The fixed housing of a robot joint reducer holds forty 7 mm pins, 21.8 mm long, whose circle must measure 165 mm once bearing fits and preload have widened the housing by 0.015 mm, and two bearing outer rings, 190 mm across and 17 mm wide, that face each other 26.4 and 48.6 mm above the underside. Between the rings, two 10 mm discs, 2 mm apart, roll on the pins and sweep a circle of 164 mm, which the housing must clear. From the same underside, a motor plate with a 204 H7 bore and a 198 × 2.5 O-ring covers the first 10 mm, a robot casting with a 209 mm bore seats at 25 mm with twelve M10 bolts on a 226 mm circle and must come off again without hammering, and a 184 × 204 × 8 lip seal lies from 68.5 to 76.5 mm. It carries 2,695 Nm at each start, 2,940 Nm of tilt and 10.8 kN of thrust, in grease, within 270 mm across; 3,000 are needed a year.

Pins and bearings must share one axis to a few thousandths of a millimetre, so one piece holds them all. Ductile iron is sand cast and turned, then both seats, their shoulders and the pin grooves are ground in one holding.

The grooves are 7.002 mm on a 164.985 mm circle, which the bearing fits and preload open to 165. The land between them is 164.6 mm across, so each groove wraps just over half its pin and keeps it from falling inwards. Drilling them as whole holes before boring the land gives the drill metal all round.

The 15 mm flange is 244 mm across. It has twelve 11 mm holes, two reamed 9 mm holes, and two M10 jacking threads that push the casting off its spigot. Reliefs 1.2 mm wide let the wheel run out at the bearing shoulders. The thinnest wall, 2 mm, is round the seal, between its 204 mm bore and the 208 mm outside.

The model, in CadQuery:

```python
"""Case."""

import math
import cadquery as cq

PINS, PIN_D, PIN_CIRCLE = 40, 7, 165
GROOVE_PLAY = 0.002
RIM_Z = 77  # mouth of the case
MID_Z = 37.5  # between the discs
DISC_W, DISC_GAP = 10, 2  # a raised ring on each disc bridges half of the gap
DISC_PLAY = 0.1  # between each disc and its main bearing
LAND_HALF = DISC_GAP / 2 + DISC_W + DISC_PLAY  # half the width of the pin ring
EDGE, LEAD = 0.5, 1  # broken edges, lead-in chamfers
RELIEF_W, RELIEF_DEEP = 1.2, 0.4  # grinding reliefs
PRESS = 0.02  # interference of a bearing ring on its ground seat
MAIN_OD = 190
OUTER_SEAT_D = MAIN_OD - PRESS
SEAL_OD = 204
SEAL_W = 8
SEAL_SINK = 0.5  # below the rim
ORING_GROOVE_D, ORING_GROOVE_W, ORING_Z = 200, 3.4, 5
FLANGE_D, FLANGE_Z0, FLANGE_Z1 = 244, 10, 25
WALL_D = 208
BAND_D, BAND_Z = 209, 41  # h7 spigot for the arm
SPIGOT_D = 204  # h7 spigot for the motor plate
RIM_EDGE, FOOT_FILLET = 0.3, 0.8
BOLTS, BOLT_CIRCLE, BOLT_HOLE = 12, 226, 11  # ISO 273 clearance for M10
INDEX_HOLE, INDEX_ANGLE = 9, 45  # two reamed holes
JACK_D = 10
JACK_ANGLE = 135
LAND_D = 164.6  # the grooves wrap just over half of each pin
GROOVE_D = PIN_D + GROOVE_PLAY  # ground, with a lead-in at both ends
GROOVE_CIRCLE = PIN_CIRCLE - 0.015  # in the bare case: the main bearings' press and preload widen it to the pins' circle
SEAL_SEAT_Z = RIM_Z - SEAL_SINK - SEAL_W
MOUTH = 0.4  # countersink of tapped and reamed holes


def polar(radius, angle):
    return radius * math.cos(math.radians(angle)), radius * math.sin(math.radians(angle))


def ring_of(radius, count, start=0):
    return [polar(radius, start + 360 * k / count) for k in range(count)]


GROOVE_PLACES = ring_of(GROOVE_CIRCLE / 2, PINS)
BOLT_PLACES = ring_of(BOLT_CIRCLE / 2, BOLTS)
INDEX_PLACES = ring_of(BOLT_CIRCLE / 2, 2, INDEX_ANGLE)
JACK_PLACES = ring_of(BOLT_CIRCLE / 2, 2, JACK_ANGLE)


def at_places(body, places, z):
    """Copies of a body at the (x, y) places, raised to height z."""
    return (
        cq.Workplane("XY", origin=(0, 0, z))
        .pushPoints(places)
        .eachpoint(lambda loc: body.val().moved(loc), True)
    )


def turned(*corners):
    """A body of revolution about z, from the (radius, height) corners of its half section."""
    return cq.Workplane("XZ").polyline(corners).close().revolve(360, (0, 0, 0), (0, 1, 0))


def through_hole(d, length, edge=MOUTH):
    """The room of a hole that is countersunk at both ends; it runs up from z = 0."""
    return turned((0, 0), (d / 2 + edge, 0), (d / 2, edge), (d / 2, length - edge), (d / 2 + edge, length), (0, length))


seat, low, high = OUTER_SEAT_D / 2, MID_Z - LAND_HALF, MID_Z + LAND_HALF
groove_low, groove_high = ORING_Z - ORING_GROOVE_W / 2, ORING_Z + ORING_GROOVE_W / 2
outside = [(SPIGOT_D / 2 - LEAD, 0), (SPIGOT_D / 2, LEAD), (SPIGOT_D / 2, groove_low), (ORING_GROOVE_D / 2, groove_low),
           (ORING_GROOVE_D / 2, groove_high), (SPIGOT_D / 2, groove_high), (SPIGOT_D / 2, FLANGE_Z0),
           (FLANGE_D / 2 - LEAD, FLANGE_Z0), (FLANGE_D / 2, FLANGE_Z0 + LEAD), (FLANGE_D / 2, FLANGE_Z1 - LEAD), (FLANGE_D / 2 - LEAD, FLANGE_Z1),
           (BAND_D / 2, FLANGE_Z1), (BAND_D / 2, BAND_Z - EDGE), (WALL_D / 2, BAND_Z), (WALL_D / 2, RIM_Z - RIM_EDGE), (WALL_D / 2 - RIM_EDGE, RIM_Z)]
inside = [(SEAL_OD / 2 + RIM_EDGE, RIM_Z), (SEAL_OD / 2, RIM_Z - LEAD), (SEAL_OD / 2, SEAL_SEAT_Z), (seat + LEAD, SEAL_SEAT_Z), (seat, SEAL_SEAT_Z - LEAD),
          (seat, high + RELIEF_W), (seat + RELIEF_DEEP, high + RELIEF_W), (seat + RELIEF_DEEP, high), (LAND_D / 2, high),
          (LAND_D / 2, low), (seat + RELIEF_DEEP, low), (seat + RELIEF_DEEP, low - RELIEF_W), (seat, low - RELIEF_W), (seat, LEAD), (seat + LEAD, 0)]
pin_groove = through_hole(GROOVE_D, high - low, RIM_EDGE)
case = (
    turned(*outside, *inside)
    .edges("%CIRCLE")
    .filter(lambda e: abs(e.Center().z - FLANGE_Z1) < 0.01 and abs(e.radius() - BAND_D / 2) < 0.01)
    .fillet(FOOT_FILLET)
    .cut(at_places(pin_groove, GROOVE_PLACES, low))
)
for places, d in ((BOLT_PLACES, BOLT_HOLE), (INDEX_PLACES, INDEX_HOLE), (JACK_PLACES, JACK_D)):
    hole = through_hole(d, FLANGE_Z1 - FLANGE_Z0)
    case = case.cut(at_places(hole, places, FLANGE_Z0))

result = case
```
